The nozzle of our laser head screws into this piece, which also feeds it with argon. Origin: beam axis on the upper face; x forward.

Above lies a block 48 mm high, and above that the head with M3 threads 7 mm deep, at x −17 and 10, y ±15.5. Two 3 mm dowels stick down 3.5 mm at x −8, y ±16. Argon at 1 bar arrives from above at x −18 and must enter the beam's way above the nozzle. A window seal, 14.5 mm inside and 18 mm outside, presses on the upper face round the beam.

The nozzle has an M16 × 1 thread, 8 mm long, and its shoulder, 22 mm across, belongs 19 mm below the upper face. The block above ends at x −23 and 16 and is 40 mm wide.

The nozzle senses the work by touch: a 0.05 A signal must pass from it to the screws. 300 a year.

Gas, thread and signal all meet in one block, 39 × 40 × 19 mm, milled from 6061 bar. It is nickel plated, because an anodised skin would insulate the nozzle from the screws.

The beam has a 12 mm bore, which leaves the upper face whole under the window seal. From below, M16 × 1 is cut 10 mm deep for the nozzle's 8.

Argon comes down a 4.2 mm hole with an O-ring seat at its mouth. At 4.3 mm depth it meets a 3.3 mm hole, drilled from the rear face into the beam bore, above the nozzle's end. An M4 thread at the rear takes a plug. A straight cross-hole and a plug are simpler than any slanted drilling.

The four screws are sunk 12.5 mm, so their heads bear on 6.5 mm of metal. M3 × 60 then reaches 60 − 6.5 − 48 = 5.5 mm into the head, and the heads are well out of the spatter.

The part in OpenSCAD (millimetres):

```openscad
// Nozzle holder. Nickel plated: it carries the touch signal from the nozzle to its four screws, and these to the head's bare threads.
// x runs forward and z up from the robot's tool flange; the brief's origin, the beam axis on the upper face, lies at (227, 0, -253).

$fn = 96;
eps = 0.01;

CLEAR = 3.4;
COUNTERBORE = 6;
DOWEL = 3;
HEAD_W = 40;
NOZZLE_X = 227;
NOZZLE_THREAD = 16;
NOZZLE_PITCH = 1;
GAS_X = 209;
GAS_BORE = 4.2;
GAS_RING = [5, 1];
GAS_CROSS_Z = -257.3;
FOCUS_X = [204, 243];
FOCUS_Z = -253;
HOLDER_Z = -272;
HEIGHT = FOCUS_Z - HOLDER_Z;

FOCUS_SCREWS = [for (x = [210, 237], y = [-15.5, 15.5]) [x, y]];
HOLDER_PINS = [for (y = [-16, 16]) [219, y]];
GAS_SEAT = [GAS_RING[0] + 2 * GAS_RING[1], 0.75 * GAS_RING[1]];

// A hole that goes down from z = 0.
module hole(d, depth) {
    translate([0, 0, -depth])
        cylinder(d = d, h = depth + eps);
}

module body() {
    translate([FOCUS_X[0], -HEAD_W / 2, HOLDER_Z])
        linear_extrude(HEIGHT)
            offset(r = 4)
                translate([4, 4])
                    square([FOCUS_X[1] - FOCUS_X[0] - 8, HEAD_W - 8]);
}

module nozzle_hole() {
    translate([NOZZLE_X, 0, HOLDER_Z])
        rotate([180, 0, 0]) {
            hole(12, HEIGHT + eps);
            hole(NOZZLE_THREAD, 10);
            // Size and depth of the hole under a thread.
            hole(NOZZLE_THREAD - NOZZLE_PITCH, 10 + 2 * NOZZLE_PITCH);
        }
}

module screw_holes() {
    for (p = FOCUS_SCREWS)
        translate([p[0], p[1], HOLDER_Z])
            rotate([180, 0, 0]) {
                hole(CLEAR, HEIGHT + eps);
                hole(COUNTERBORE, 12.5);
            }
}

module pin_holes() {
    for (p = HOLDER_PINS)
        translate([p[0], p[1], FOCUS_Z])
            hole(DOWEL + 0.02, 4);
}

module gas_holes() {
    translate([GAS_X, 0, FOCUS_Z]) {
        hole(GAS_BORE, FOCUS_Z - GAS_CROSS_Z);
        hole(GAS_SEAT[0], GAS_SEAT[1]);
    }
    // Cross hole to the nozzle, with an M4 thread for the plug.
    translate([FOCUS_X[0], 0, GAS_CROSS_Z])
        rotate([0, -90, 0]) {
            hole(3.3, NOZZLE_X - FOCUS_X[0] - 5);
            hole(4, 4);
        }
}

difference() {
    body();
    nozzle_hole();
    screw_holes();
    gas_holes();
    pin_holes();
}
```
